In a magnetically coupled air cylinder, this part holds the air, guides a 32 mm piston inside and carries a magnetic slider outside on bearings of 35.2 mm bore; it is 390.7 mm long, and 3,000 are needed a year. Measured inward from each end face, an end cap brings a 33.7 x 0.75 male thread from 1.5 to 7 mm and an O-ring, 32.6 mm across when free, that must seal at 10.8 to 12.8 mm, while the piston seal (32.9 mm free) enters through the same mouth and a wiper with a 34.6 mm lip passes over the outside. It sees 12 bar at proof, 965 N of end pull and 98 N across its middle between supports 17 mm beyond each end, and it must not disturb the magnets' pull. Each cap is screwed home against the end face with 30 N m, which presses on it with 4.4 kN, and the two caps' air ports must then be in line within 5 degrees.

The magnets call for a non-magnetic wall, and the seals for a smooth bore. Precision-drawn 304 tube, 35 x 1.5, comes with its bore finished, so it is sawn and only its ends are machined. Cold drawing can make 304 magnetic, so the order must limit its relative permeability to 1.1.

Hoop stress at proof is 1.2 × 32 / 3 = 12.8 MPa. The side load gives 98 × 424.7 / 4 = 10.4 N m, or 8 MPa.

The thread is 8 mm deep and leaves 0.65 mm of wall. The O-ring seals further in, so that thin part sees no pressure. It does take the cap's 4.4 kN: the outer lead-in narrows the end face to 0.35 mm, or 37.4 mm², which gives 4400 / 37.4 = 118 MPa, against a yield of at least 205 MPa for 304. The end faces are ground to master caps to bring the ports in line; 5 degrees of the thread is 0.75 × 5 / 360 = 0.01 mm. Thread crests would cut the seals; they are therefore opened to 33 mm, wider than both, for 9.2 mm. A 20 degree cone then closes to the bore at 10.6 mm, just ahead of the O-ring.

Outside, a 20 degree lead-in starts at 34.4 mm, under the wiper's lip, and opens it gently. The outside is polished for the bearings.

The model, in FreeCAD:

```python
"""Tube. z = 0 is at its middle; the end faces lie at z = -195.35 and +195.35."""

import math
import FreeCAD as App
import Part
from FreeCAD import Vector

BORE = 32
STROKE_ALLOWANCE = 0.7  # the stroke is sold as 0 to +1.5, so the tube is cut this much over
SMALL_EDGE = 0.3
TUBE_D, TUBE_L = 35, 390 + STROKE_ALLOWANCE  # precision-drawn, non-magnetic cylinder tube 35 x 1.5; its bore comes finished, H9 and Ra 0.4
JOINT_D = 33.7
JOINT_DEPTH = 8
MOUTH_D, MOUTH_DEPTH = 33, 9.2  # the thread's crests, wider than the free piston seal and O-rings
LEAD_ANGLE = 20  # of the cone from the mouth into the bore, and of the lead-in outside
BORE_LEAD_L = (MOUTH_D - BORE) / 2 / math.tan(math.radians(LEAD_ANGLE))
TUBE_TIP_D = TUBE_D - 2 * SMALL_EDGE  # under the wiper's lip, which the lead-in opens
TUBE_LEAD_L = SMALL_EDGE / math.tan(math.radians(LEAD_ANGLE))


def half_section(*corners):
    """Half of a round piece's section, from (diameter, z) corners."""
    points = [Vector(d / 2, 0, z) for d, z in corners]
    return Part.Face(Part.makePolygon(points + points[:1]))


end = TUBE_L / 2
section = half_section(
    (BORE, 0),
    (TUBE_D, 0),
    (TUBE_D, end - TUBE_LEAD_L),
    (TUBE_TIP_D, end),
    # Mouth, with its cone into the bore, and the thread
    (JOINT_D, end),
    (JOINT_D, end - JOINT_DEPTH),
    (MOUTH_D, end - JOINT_DEPTH),
    (MOUTH_D, end - MOUTH_DEPTH),
    (BORE, end - MOUTH_DEPTH - BORE_LEAD_L),
)
half_tube = section.revolve(Vector(0, 0, 0), Vector(0, 0, 1), 360)
tube = half_tube.fuse(half_tube.mirror(Vector(0, 0, 0), Vector(0, 0, 1)))

result = tube
Part.show(result)
```
